Inside a robot's forearm, the middle one of three concentric drive tubes takes up to 33 N m at about 2,250 rpm from a gear wheel to the wrist, in grease at the wheel end. From the wheel's back face, the wheel's 36 mm bore grips between 9 and 27.5 mm with a 4 × 4 × 14 mm key, a 40 × 52 × 7 mm bearing follows directly, and the wrist's splined shaft (32 teeth, module 1) slides in from 705.5 to 733.5 mm. The outer tube has a 46 mm bore, in which a ring of 40 mm bore and 10 mm width centres this tube's front end; the inner tube's own ring, 27.5 mm across, needs 0.5 mm of play inside; 3,000 a year.

Torque is not the problem: at the wheel seat, 36 mm outside and 28 inside, 33 N m gives about 6 MPa before the key slot. Straightness and room decide, so I start from drawn C45 tube and turn only its ends.

- The 28 mm bore gives the inner ring its play. The 42 mm outside leaves 2 mm a side in the outer tube.
- Steps of 36, 40 and 42 mm let wheel and bearing go on from one end. The bearing stops against the last step. Both seats are ground.
- The key slot is 2.5 mm deep and leaves 1.5 mm of wall, the thinnest place.
- At the front the bore opens to 30 mm for 30 mm, and the spline is cut there, with a cone at its mouth to catch the shaft. The step to the 28 mm bore blocks a broach, and teeth that ended dead against it would leave a shaping tool no run-out. So a groove 35 mm across and 5 mm wide is turned at the socket's bottom, from 703.5 to 708.5 mm, and the teeth, 34.3 mm across their roots, are then shaped into it; 25 mm of them remain, with 3.5 mm of wall over the groove.
- Outside, the last 10 mm is turned down for the pressed guide ring. About 2.9 mm of wall remains over the spline.

The part in CadQuery (millimetres):

```python
"""J5 tube."""

import math
import cadquery as cq

FOREARM_LENGTH = 1280
LEAD_SLOPE, RING_LEAD, PILOT_LEAD = 3, 0.4, 1  # turned lead-in cones rise 1 in 3: this much for a pressed ring, for a pilot
RUNNING_PLAY = 0.06  # on the diameter
JOURNAL_OVER = 0.006  # shafts that carry bearings are k5


def interference(d):
    return max(0.02, round(d / 1000 + 0.001, 2))


def pressed(bore):
    """A bush or holder that is pressed into that bore."""
    return bore + interference(bore) + 0.01


def polar(radius, angle):
    return radius * math.cos(math.radians(angle)), radius * math.sin(math.radians(angle))


BEARINGS = {"6808": (40, 52, 7)}  # all with C3 clearance
KEY, KEY_DEPTH, KEY_LENGTH = (4, 1.5), 2.5, 14  # DIN 6885 A 4 x 4: width and height over the shaft, depth in the shaft

PRESSURE_ANGLE, BACKLASH = 20, 0.12
J4_WHEEL_X = 198
J5_WHEEL_X = 179.5


def flank(module, teeth, count=5):
    """(radius, half the tooth's angle in degrees) up an involute flank, from root to tip."""
    pitch, involute = module * teeth / 2, lambda a: math.tan(a) - a
    base, root, tip = pitch * math.cos(math.radians(PRESSURE_ANGLE)), pitch - 1.25 * module, pitch + module
    half = (math.pi * module / 2 - BACKLASH) / 2 / pitch + involute(math.radians(PRESSURE_ANGLE))
    radii = [root + (tip - root) * k / (count - 1) for k in range(count)]
    return [(r, math.degrees(half - involute(math.acos(min(base / r, 1))))) for r in radii]


def spline_hole(module, teeth):
    """Corners of the toothed hole that slides on that spline."""
    *side, (tip, last) = [(r, half + math.degrees(RUNNING_PLAY / 2 / r)) for r, half in flank(module, teeth, 4)]
    side.append((tip + 0.15, last))
    return [polar(r, 360 * k / teeth - way * half) for k in range(teeth) for way in (1, -1) for r, half in side[::way]]


# z counts from the back of the wheel, which stands at x = J5_WHEEL_X
module, teeth, spline_start, spline_end = 1, 32, -395, -367
GUIDE_WIDTH = 10
RUN_OUT = (35, 5)  # groove at the bottom of the spline's socket, for the tool that shapes the teeth: diameter, width
J4_TUBE_START = 16

outside, bore, start, seat = 42, 28, 9, 36
guide = 40  # bore of the ring that centres the front end in the next tube
shaft, _, width = BEARINGS["6808"]
shoulder = J4_WHEEL_X + J4_TUBE_START - width - J5_WHEEL_X  # the wheel's hub ends here, and the tube's own bearing begins
end = FOREARM_LENGTH + spline_end - J5_WHEEL_X
socket_depth = spline_end - spline_start + 2
socket = end - socket_depth
edge = 0.5

seat_r = (seat + JOURNAL_OVER) / 2
journal_r = (shaft + JOURNAL_OVER) / 2
guide_r = pressed(guide) / 2
pilot_r = module * (teeth - 2) / 2

profile = [
    # outside, by rising z
    (seat_r - edge, start),
    (seat_r, start + edge),
    (seat_r, shoulder),
    (journal_r - RING_LEAD, shoulder),
    (journal_r, shoulder + LEAD_SLOPE * RING_LEAD),
    (journal_r, shoulder + width),
    (outside / 2, shoulder + width),
    (outside / 2, end - GUIDE_WIDTH),
    (guide_r, end - GUIDE_WIDTH),
    (guide_r, end - edge),
    (guide_r - edge, end),
    # bore, back down
    (pilot_r + PILOT_LEAD, end),
    (pilot_r, end - LEAD_SLOPE * PILOT_LEAD),
    (pilot_r, socket),
    (bore / 2, socket),
    (bore / 2, start + edge),
    (bore / 2 + edge, start),
]

tube = cq.Workplane("XZ").polyline(profile).close().revolve(360, (0, 0), (0, 1))

# a key's pocket, on the +x side
key_slot = (
    cq.Workplane("YZ", origin=(seat / 2 - KEY_DEPTH, 0, (start + shoulder) / 2))
    .slot2D(KEY_LENGTH, KEY[0], 90)
    .extrude(10)
)
run_out = cq.Workplane("XY", origin=(0, 0, socket)).circle(RUN_OUT[0] / 2).extrude(RUN_OUT[1])
toothed_hole = (
    cq.Workplane("XY", origin=(0, 0, socket))
    .polyline(spline_hole(module, teeth))
    .close()
    .extrude(socket_depth)
)

result = tube.cut(key_slot).cut(run_out).cut(toothed_hole)
```
